A preloaded pair of ball bearings in the housing of a small ball screw needs something to hold its outer rings in. Distances run along the screw from the outer rings' exposed face, in millimetres.

- The rings are 17 in outer diameter; the inner ring and a 9 mm sleeve turn inside them.
- The housing's end face is at 1.0, with four M3 threads on a 24 mm circle.
- A lock nut, 14.5 across its corners, turns with the screw from 4.5 onward.
- All round is the 31 mm bore of a motor adapter.
- The screw can push the rings out with 1 kN in a jam; they must not lift.
- Normal use is indoors, lightly greased.
- 600 are needed a year.

The clamp has to land on the outer rings and nowhere else. A nose 16.9 mm in diameter enters the 17 mm bore and is 1.4 mm long, so the flange stands 0.4 mm clear of the housing and all the screw force reaches the bearings.

Four M3 screws at only 0.35 N m give 4 × 0.35 / (0.2 × 0.003) = 2.3 kN, more than twice the jam load.

The flange is 30 mm across, to pass the 31 mm bore, and 2.5 mm thick. Its back ends at 3.9 mm, which leaves 0.6 mm to the turning lock nut. The 14 mm bore clears the sleeve and the inner ring. A round stepped part like this is turned from free-cutting steel bar, drilled in a jig and blackened against rust.

CAD program (build123d, mm):

```python
"""Retainer. Its nose, on z = 0, clamps the bearings' outer rings."""

import math
from build123d import *

CLEAR = {2: 2.4, 3: 3.4, 4: 4.5}
LEAD_IN = 0.3
WALL_Y = 45
WALL_T = 13
BOSS_L = 2
BEARING_D, BEARING_W, BEARING_SHOULDER, SHOULDER_D = 17, 6, 2, 14
RETAINER_D = 30
RETAINER_T = 2.5
RETAINER_PCD = 24
RETAINER_GAP = 0.4
RETAINER_PILOT = BEARING_D - 0.1
BEARING_Y = WALL_Y + BEARING_SHOULDER
RETAINER_Y = BEARING_Y + 2 * BEARING_W
RETAINER_NOSE = WALL_Y + WALL_T + BOSS_L + RETAINER_GAP - RETAINER_Y
LOW = (Align.CENTER, Align.CENTER, Align.MIN)
SIDES = (-1, 1)
RETAINER_HOLES = [(i * RETAINER_PCD / math.sqrt(8), k * RETAINER_PCD / math.sqrt(8)) for i in SIDES for k in SIDES]


def circles(part, d):
    """A piece's round edges of one diameter."""
    return part.edges().filter_by(GeomType.CIRCLE).filter_by(lambda e: abs(2 * e.radius - d) < 1e-3)


with BuildPart() as retainer:
    Cylinder(RETAINER_PILOT / 2, RETAINER_NOSE, align=LOW)
    chamfer(retainer.edges().sort_by(Axis.Z)[0], LEAD_IN)
    with Locations((0, 0, RETAINER_NOSE)):
        Cylinder(RETAINER_D / 2, RETAINER_T, align=LOW)
    chamfer(circles(retainer, RETAINER_D), LEAD_IN)
    Hole(SHOULDER_D / 2)
    with Locations(*RETAINER_HOLES):
        Hole(CLEAR[3] / 2)

result = retainer.part
```
